The pedal of a floor lock is also the lower half of its toggle. Positions are from its pivot's axis and the lock's middle, with the lock set; front is toward the user.

1. Pivot: 8 mm bolt, left to right. Spacers end at 19.5 mm each side; the head, 15.1 mm across, and a washer bear at 23.2 mm.
2. Knees: an 8 mm pin each side, 47.5 mm above and 1.2 mm in front. The link fills the space inside 20.9 mm; the pins' heads start at 24.7 mm.
3. Releasing lifts the tread by 29 degrees. Another bolt head, 15.1 mm across, is then 51 mm straight above the pivot, 19.8 to 25.1 mm from the middle.
4. Setting takes 14 N m plus friction, with 250 N of foot force at most. The tread should be level when up.
5. Reach: 120 mm in front.
6. Strength: 700 N anywhere along the tread's length, when set.
7. Indoors, mopped floors; 20,000 a year.

A bell crank is needed: a tread in front, and arms up to the knees. One 3 mm DC01 sheet gives the tread and both L-shaped arms, folded in a progressive die and zinc plated.

The tread is 49 mm long and about as wide. Its middle is 76 mm in front of the pivot, and about 71 mm when the load comes on, so 14 N m takes about 200 N before friction. It slopes 28 degrees when set, which makes it nearly level when up.

The arms run 0.4 mm outside the link. Around the pivot they are dished 1.5 mm inward to meet the spacers, and the hollows take the bolt's head and washer. Their upright parts are 27 mm wide, with the front edge 15.5 mm ahead of the pivot. That passes the other bolt's head by 1.5 mm.

A 17 mm radius fills the inner corner. With 700 N at the front edge, the arms see 350 x 67 / 240 = 98 MPa there.

The model, in CadQuery:

```python
"""Pedal."""

from math import cos, radians, sin
import cadquery as cq

KNEE_Z = 82.5
LOWER_Z = 35
OVER_CENTRE = 1.2
END_PLAY = 0.4  # a side, between tube, link, pedal and bolt
BOLT_HOLE = 8.2
TUBE_D = 32
SHEET, BEND_R = 3, 2
DISH_D, DISH_H, DISH_R = 15.5, 1.5, 2  # the dish round the bolt: its floor, depth and edge radius
EYE = 11.5  # from a pivot to the end of its arm
ARM_W, THROAT_R, TOE = 27, 17, 4  # the arms run out to the tread's corners over TOE
TREAD_X, TREAD_Z, TREAD_L, TREAD_SLOPE = -54, 50, 49, 28  # its upper edge, length and slope
KNEE_HOLE = 8.2
LINK_Y = TUBE_D / 2 + END_PLAY + DISH_H + SHEET  # outer faces of the cheeks
PEDAL_Y = LINK_Y + END_PLAY + SHEET  # outer faces of the arms
PEDAL_KNEE = (-OVER_CENTRE, KNEE_Z - LOWER_Z)
TREAD_TOP = (TREAD_X, TREAD_Z - LOWER_Z)
TREAD = cq.Plane(
    origin=(TREAD_TOP[0], 0, TREAD_TOP[1]),
    xDir=(cos(radians(TREAD_SLOPE)), 0, sin(radians(TREAD_SLOPE))),
    normal=(-sin(radians(TREAD_SLOPE)), 0, cos(radians(TREAD_SLOPE))),
)


def dish():
    """The boss, and the hollow behind it, pressed inward in a wall whose outer face lies at -PEDAL_Y."""
    top, rim = DISH_D / 2, DISH_D / 2 + DISH_H
    hollow = (
        cq.Workplane("XY", origin=(0, -PEDAL_Y, 0))
        .polyline([(0, -1), (rim + 1, -1), (rim + 1, 0), (rim, 0), (top, DISH_H), (0, DISH_H)])
        .close()
        .revolve(360, (0, 0, 0), (0, 1, 0))
        .edges(cq.selectors.RadiusNthSelector(0) + cq.selectors.RadiusNthSelector(1))
        .fillet(DISH_R)
    )
    return hollow.translate((0, SHEET, 0)), hollow


def arm():
    """An arm of the pedal, about the lower bolt."""
    drop, front, top = SHEET + BEND_R, EYE - ARM_W, PEDAL_KNEE[1] + EYE
    heel, toe = (TREAD.toWorldCoords((u, 0, -drop)) for u in (0, TOE - TREAD_L))
    return (
        cq.Workplane("XZ", origin=(0, -PEDAL_Y, 0))
        .moveTo(toe.x, toe.z)
        .lineTo(EYE, -EYE)
        .lineTo(EYE, top - ARM_W / 2)
        .threePointArc((EYE - ARM_W / 2, top), (front, top - ARM_W / 2))
        .lineTo(front, heel.z)
        .lineTo(heel.x, heel.z)
        .close()
        .moveTo(*PEDAL_KNEE)
        .circle(KNEE_HOLE / 2)
        .extrude(-SHEET)
        .edges(cq.selectors.NearestToPointSelector((EYE, -PEDAL_Y + SHEET / 2, -EYE)))
        .fillet(EYE)
        .edges(cq.selectors.NearestToPointSelector((front, -PEDAL_Y + SHEET / 2, heel.z)))
        .fillet(THROAT_R)
    )


boss, hollow = dish()
outer = SHEET + BEND_R
bend = PEDAL_Y - outer  # centre of the bend, from the middle of the tread
diagonal = sin(radians(45))

# half of the web and one bend, the outer face on the tread's plane
tread = (
    cq.Workplane(cq.Plane(TREAD.origin, (0, -1, 0), -TREAD.xDir))
    .moveTo(0, 0)
    .lineTo(bend, 0)
    .threePointArc((bend + outer * diagonal, -outer + outer * diagonal), (PEDAL_Y, -outer))
    .lineTo(PEDAL_Y - SHEET, -outer)
    .threePointArc((bend + BEND_R * diagonal, -outer + BEND_R * diagonal), (bend, -SHEET))
    .lineTo(0, -SHEET)
    .close()
    .extrude(TREAD_L)
)
toe = cq.Plane(TREAD.toWorldCoords((-TREAD_L, -bend, -outer)), TREAD.zDir, TREAD.xDir)
corner = cq.Workplane(toe).rect(2 * outer, 2 * outer, centered=False).twistExtrude(TOE, 90)

pedal = (
    tread.cut(corner)
    .union(arm())
    .union(boss)
    .cut(hollow)
    .mirror("XZ", union=True)
    .cut(cq.Workplane("XZ").circle(BOLT_HOLE / 2).extrude(PEDAL_Y, both=True))
)

result = pedal
```
